Joins a 54 mm rover wheel to its shaft. Datum: the face of the wheel's side plate that looks toward the rover.

- Side plate: 1.52 mm thick, 12 mm centre hole, four M2.5 screws on a 19 mm circle with 4.7 mm heads.
- Shaft: 3 mm steel hexagon, 3.46 mm over corners, ending 0.5 mm short of the plate's face on the rover's side. The wheel must stop there by itself when pushed on.
- An encoder disc turns 10.5 mm from the plate. The fixed light barrier round its rim reaches to 7.6 mm from the plate and begins 6.8 mm out from the axle. Stay clear of both.
- Torque 0.46 N·m when the wheel is held; 17 N of wheel load, 14 mm beyond the plate.
- The customer must be able to take the wheel off with a hexagon key.
- Yearly need: 4,000.

Pushing the wheel home should also set its position, so the bore is blind: 3.5 mm across, 8 mm deep, with its floor 0.5 mm from the plate. The shaft's end meets the floor, and 2 mm of metal remains behind it.

The hub is turned from 6061 bar, which holds a small thread and stays light. An 11.8 mm pilot, 1.5 mm long, centres the 12 mm plate hole without standing through it. The flange is 24 mm, just enough to back the screw heads, and 2 mm thick. At stall the four screws share 460 / 9.5 = 48 N.

The boss is 9.5 mm across and ends 8.5 mm from the plate, 2 mm short of the disc. Its end turns beside the light barrier, with 6.8 - 4.75 = 2 mm between them. Its 3 mm wall takes nearly the full length of an M2.5 x 3 set screw, which bears on one of the shaft's flats. The screw sits 4 mm behind the flange, between two of the flange screws, where a key reaches it. It alone carries the torque, so a held-wheel test should check it.

The part in OpenSCAD (millimetres):

```openscad
// Wheel hub. The flange bears on the plate at z = 0; its pilot centres the wheel.

$fn = 96;

SCREW_CIRCLE = 19;
WHEEL_SCREW_HOLE = 2.7;
HUB_FLANGE_D = 24;
HUB_FLANGE_T = 2;
HUB_PILOT_D = 11.8;
HUB_PILOT_L = 1.5;
HUB_BOSS_D = 9.5;
HUB_BOSS_L = 6.5;
HUB_SCREW_AT = 4;
HUB_SCREW_TURN = 45;
HUB_BORE = 3.5;  // takes the 3 mm hexagon
EDGE_BREAK = 0.3;
HUB_BORE_L = 8;  // blind, so that the wheel stops on the shaft's end
SET_SCREW_D = 2.5;

eps = 0.01;

module hub_body() {
    bottom = -HUB_FLANGE_T - HUB_BOSS_L;
    rotate_extrude()
        polygon([
            [0, HUB_PILOT_L],
            [HUB_PILOT_D / 2 - EDGE_BREAK, HUB_PILOT_L],
            [HUB_PILOT_D / 2, HUB_PILOT_L - EDGE_BREAK],
            [HUB_PILOT_D / 2, 0],
            [HUB_FLANGE_D / 2, 0],
            [HUB_FLANGE_D / 2, -HUB_FLANGE_T],
            [HUB_BOSS_D / 2, -HUB_FLANGE_T],
            [HUB_BOSS_D / 2, bottom + EDGE_BREAK],
            [HUB_BOSS_D / 2 - EDGE_BREAK, bottom],
            [HUB_BORE / 2 + EDGE_BREAK, bottom],
            [HUB_BORE / 2, bottom + EDGE_BREAK],
            [HUB_BORE / 2, bottom + HUB_BORE_L],
            [0, bottom + HUB_BORE_L]
        ]);
}

module hub() {
    difference() {
        hub_body();
        for (turn = [0 : 90 : 270])
            rotate([0, 0, turn])
                translate([SCREW_CIRCLE / 2, 0, -HUB_FLANGE_T - eps])
                    cylinder(h = HUB_FLANGE_T + 2 * eps, d = WHEEL_SCREW_HOLE);
        translate([0, 0, -HUB_FLANGE_T - HUB_SCREW_AT])
            rotate([0, 90, HUB_SCREW_TURN])
                cylinder(h = HUB_BOSS_D, d = SET_SCREW_D);
    }
}

hub();
```
